Two folding ledges meet at the middle of a music desk, each turning on its own rivet. This piece lies in front of their inner ends and backs the spring washers that give them drag. From the point midway between the pivots, the rivets lie 7.5 mm to each side; they have 4 mm shoulders and 6.4 mm heads, and the washers are 9 mm across. Each ledge's shelf passes 17.8 mm from its own pivot, swinging from below it to its outer side, and must not touch this piece. The washers press with a few newtons, and a book may lean on the front. One is needed per stand, 100,000 a year, in black.

A 9 mm washer needs a wider backing than a 6.4 mm rivet head, and one plate over both rivets cannot turn with the ledges. It is pierced and blanked from 2 mm DC01, which is ample for a few newtons.

The two rivet holes are 4.3 mm, so they still pass over the 4 mm shoulders after powder-coating. The plate reaches 13.5 mm to each side and 6 mm up, which covers the washers and leaves 3.9 mm of metal beside each hole.

Below, the outline narrows to a blunt point. Its rounded tip lies about 16 mm from either pivot, inside the 17.8 mm at which the shelves pass. All corners are rounded at 5 mm, since pages and fingers touch them.

CAD program (FreeCAD, mm):

```python
"""Bracket plate."""

import FreeCAD as App
import Part
from FreeCAD import Vector

THICK = 2
SHOULDER_HOLE = 4.3
PIVOT_X = 7.5
BRACKET_HALF, BRACKET_UP, BRACKET_SIDE, BRACKET_CHIN, BRACKET_CORNER = 13.5, 6, 4, 15.5, 5
BRACKET_HOLE = 2.5
BRACKET_HOLE_AT = 9.5

outline = Part.makePolygon([
    Vector(-BRACKET_HALF, BRACKET_UP, 0),
    Vector(-BRACKET_HALF, -BRACKET_SIDE, 0),
    Vector(0, -BRACKET_CHIN, 0),
    Vector(BRACKET_HALF, -BRACKET_SIDE, 0),
    Vector(BRACKET_HALF, BRACKET_UP, 0),
    Vector(-BRACKET_HALF, BRACKET_UP, 0),
])
plate = Part.Face(outline).extrude(Vector(0, 0, THICK))
corners = [e for e in plate.Edges if e.BoundBox.ZLength > THICK / 2]
plate = plate.makeFillet(BRACKET_CORNER, corners)

holes = [
    Part.makeCylinder(SHOULDER_HOLE / 2, THICK, Vector(-PIVOT_X, 0, 0)),
    Part.makeCylinder(SHOULDER_HOLE / 2, THICK, Vector(PIVOT_X, 0, 0)),
    Part.makeCylinder(BRACKET_HOLE / 2, THICK, Vector(0, -BRACKET_HOLE_AT, 0)),
]

result = plate.cut(holes)
Part.show(result)
```
